Close the back of a small plastic camera housing on an outdoor rover. The housing's back is a flat face of 64.6 x 45 mm with 4 mm corner radii. From its centre, M2 threads 6.5 mm deep sit at ±27 across and ±17 up. Inside, the camera's screw heads end 2.4 mm short of that face, and all wires leave through the housing's side. The lid carries no load beyond a finger's push. It must come off whenever the camera is changed, and should keep dust out. The housing is screwed into a metal ring of the same depth, with their backs flush, and the two tilt together. The lid may not reach past the housing's outline, or it could land on the ring. Five are needed each year.

With the wires leaving sideways and the camera's screws ending inside, the lid can be a plain flat plate. I cut it by laser from 1.5 mm black acetal sheet, which needs no tooling and no finishing.

Its outline repeats the housing's back, 64.6 x 45 mm with 4 mm corners, so it covers the whole rim and doesn't catch on the ring. Four 2.4 mm holes at the housing's threads give M2 screws a little play.

At 1.5 mm, an M2 x 6 screw still has 4.5 mm of thread in the plastic housing, enough for the few times that a camera is changed. The sheet can also bend a little under a finger before it meets the camera's screws. There is no gasket; flat face on flat face keeps out dust but not water.

CAD program (FreeCAD, mm):

```python
"""Camera lid."""

import FreeCAD as App
import Part
from FreeCAD import Vector

CLEAR = {2: 2.4, 2.5: 2.9, 3: 3.4}


def mirrored(*points):
    return [(side * x, y) for x, y in points for side in (-1, 1)]


BROW_Z = 22.5
BOX = (64.6, 2 * BROW_Z)
BOX_CORNER_R = 4
LID_T, LID_SCREWS = 1.5, mirrored((27, -17), (27, 17))

lid = Part.makeBox(BOX[0], BOX[1], LID_T, Vector(-BOX[0] / 2, -BOX[1] / 2, 0))
corners = [
    e for e in lid.Edges
    if e.BoundBox.ZLength > LID_T / 2
]
lid = lid.makeFillet(BOX_CORNER_R, corners)

screws = [
    Part.makeCylinder(CLEAR[2] / 2, LID_T + 2, Vector(x, y, -1))
    for x, y in LID_SCREWS
]
lid = lid.cut(screws)

result = lid
Part.show(result)
```
